A tank on a cleaning robot is filled by hand through its top plate, which is 4 mm acrylic with a 60 mm hole. The plate is too thin for the cap's thread, M52 × 3 and 18 mm long with its relief, so a threaded ring has to be fixed in the hole. The cap's foam seal presses on the ring's upper end, which must be flush with the plate. Below the plate a gasket leaves a hole of 67 mm; from 9 mm below the plate's top, a tank edge stands 31 mm from the hole's middle on one side. A hand turns the cap with up to 5 N m, and a can may lean on the opening with 50 N. The ring is splashed with disinfectant at every filling. 100 a year.

I turn the ring from PVC rod. PVC stands the liquid and can be cemented to acrylic, so the plate needs no screws round the opening.

The outside is 59.8 mm, which leaves a thin film of cement in the 60 mm hole. A flange 66 mm across and 3 mm thick lies against the underside of the plate. It sets the upper end flush, adds cement area and takes any upward pull on the cap. The gasket's 67 mm hole clears it.

Wall and flange together give about 1,250 mm² of cement. The cap's 5 N m is 167 N at the ring's radius, so the joint sees about 0.13 MPa, and the leaning can adds little.

The M52 × 3 thread runs through the full 18 mm, six turns, with 3.9 mm of wall outside it. A small chamfer on the upper outer edge helps it into the hole.

The model, in CadQuery:

```python
"""Filler neck. Cemented into the top plate from below."""

import cadquery as cq

PLATE_T = 4
FILLER_D = 60
FILLER_THREAD = 52

THREAD_R, NECK_L = FILLER_THREAD / 2, 18
NECK_OUTSIDE = [(FILLER_D / 2 + r, z) for r, z in ((-0.6, 0), (-0.1, -0.5), (-0.1, -PLATE_T), (3, -PLATE_T), (3, -PLATE_T - 3), (-0.1, -PLATE_T - 3), (-0.1, -NECK_L))]

result = (
    cq.Workplane("XZ")
    .polyline(NECK_OUTSIDE + [(THREAD_R, -NECK_L), (THREAD_R, 0)])
    .close()
    .revolve(360, (0, 0), (0, 1))
)
```
